Hold an air sander by its body in a robot's sanding head, so that it can be swapped. The body is a 72 mm cylinder. Its collar, 80 mm across, starts 11 mm outward of the plane in which the head's holes lie.

Two cross plates, 100 mm wide, lie 70 mm above and below the sander's axis. Counted from that axis, the upper one has clearance holes for M8 at ±38 and 5.03 mm dowel holes at ±22. The lower one has clearance holes for M6 at ±25. The part also ties these two plates together.

If the wrist's tilting joint presses the pad on the work at its peak torque, the push along the sander's axis is about 520 N. Fine dust and vibration. Each head takes two, so 600 a year.

A slit plate is clamp and frame in one. It measures 100 × 140 mm to fill the space between the cross plates, and it is 14 mm thick, which leaves 4 mm to the sander's collar.

- The 72 H7 bore leaves 14 mm of metal at each side.
- A 6 mm slit runs from the bore to the lower edge, 8 mm off centre. One M5 screw closes it.
- At 4.5 N m the screw pulls about 4.5 kN. Both jaws together then hold 2 × 4.5 × 0.15 = 1.35 kN by friction, less what bends the jaw. The push is 0.52 kN.
- The screw's head is sunk 17 mm, so a 35 mm screw reaches the thread beyond the slit.
- The upper edge has M8 threads and two driven dowels, which fix the sander's position. The lower edge has M6 threads, one on each side of the slit, so the lower plate must be loose while the clamp is opened or closed.

It is milled from 6061-T6 flat bar and drilled from three edges.

CAD program (CadQuery, mm):

```python
"""Clamp plate. The sander's axis is Z, and the plate is drawn upside down: its upper edge is at -Y."""

from math import radians, tan
import cadquery as cq

LEAD_IN = 0.5
DRILL_POINT = 140
PITCH = {3: 0.5, 4: 0.7, 5: 0.8, 6: 1, 8: 1.25, 10: 1.5, 12: 1.75, 16: 2}
CLEARANCE = {3: 3.4, 4: 4.5, 5: 5.5, 6: 6.6, 8: 9, 10: 11, 12: 13.5, 16: 18}
COUNTERBORE = {3: 6.5, 4: 8, 5: 10, 6: 11, 8: 15, 12: 20}
PIN_D, PIN_LONG = 5, 10
PLATE_WIDE, PLATE_APART = 100, 140
THICK = 14
SLIT, SLIT_AT = 6, -8
SCREW_M, SCREW_AT, UNDER_HEAD = 5, 48, 22
TOP_M, TOP_SCREWS = 8, 76
BOTTOM_M, BOTTOM_SCREWS = 6, 50
DOWELS = 44
GRIP = 72
LEFT = (0, 1, 0)
RIGHT = (0, -1, 0)
FRONT = (1, 0, 0)
BACK = (-1, 0, 0)


def facing(normal, x=0, y=0, z=0):
    """A workplane that looks along normal. RIGHT is drawn in (x, z)."""
    return cq.Workplane(cq.Plane((x, y, z), LEFT if normal[0] else FRONT, normal))


def pair_of(apart, x=0, y=0):
    return [(x - apart / 2, y), (x + apart / 2, y)]


def blind(plane, spots, d, core, depth, drill):
    """Cutters for blind holes: d down to depth, then the core drill and its point."""
    cutter = (
        cq.Workplane("XZ")
        .polyline([
            (0, 0),
            (d / 2, 0),
            (d / 2, -depth),
            (core / 2, -depth),
            (core / 2, -drill),
            (0, -drill - core / 2 / tan(radians(DRILL_POINT / 2))),
        ])
        .close()
        .revolve(360, (0, 0), (0, 1))
        .val()
    )
    return plane.pushPoints(spots).eachpoint(lambda spot: cutter.moved(spot))


def tapped(plane, spots, m, depth):
    pitch = PITCH[m]
    return blind(plane, spots, m, round(m - pitch + 0.01, 1), depth, depth + 3 * pitch)


def dowelled(plane, spots):
    """Blind holes for dowels, which are driven home."""
    depth = PIN_LONG / 2
    return blind(plane, spots, PIN_D, PIN_D - 0.2, depth, depth + 1.5)


CLAMP_TOP = facing(RIGHT, y=-PLATE_APART / 2, z=THICK / 2)
CLAMP_FOOT = facing(LEFT, y=PLATE_APART / 2, z=THICK / 2)
CLAMP_JAW = (PLATE_WIDE - SLIT) / 2 + SLIT_AT
CLAMP_SIDE = facing(BACK, -PLATE_WIDE / 2, SCREW_AT, THICK / 2)
THREAD_SIDE = facing(BACK, SLIT_AT + SLIT / 2, SCREW_AT, THICK / 2)

# the plate and its bore
plate = (
    cq.Workplane("XY")
    .rect(PLATE_WIDE, PLATE_APART)
    .circle(GRIP / 2)
    .extrude(THICK)
    .faces(">Z")
    .edges("%CIRCLE")
    .chamfer(LEAD_IN)
)

# the slit
plate = plate.cut(
    cq.Workplane("XY")
    .center(SLIT_AT, PLATE_APART / 4)
    .rect(SLIT, PLATE_APART / 2)
    .extrude(THICK)
)

# screws and dowels in the upper and lower edges
plate = (
    plate
    .cut(tapped(CLAMP_TOP, pair_of(TOP_SCREWS), TOP_M, 16))
    .cut(dowelled(CLAMP_TOP, pair_of(DOWELS)))
    .cut(tapped(CLAMP_FOOT, pair_of(BOTTOM_SCREWS), BOTTOM_M, 12))
)

# the clamping screw: counterbored through the jaw, tapped beyond the slit
plate = (
    plate
    .cut(CLAMP_SIDE.circle(CLEARANCE[SCREW_M] / 2).extrude(-CLAMP_JAW))
    .cut(CLAMP_SIDE.circle(COUNTERBORE[SCREW_M] / 2).extrude(-(CLAMP_JAW - UNDER_HEAD)))
    .cut(tapped(THREAD_SIDE, [(0, 0)], SCREW_M, 9))
)

result = plate
```
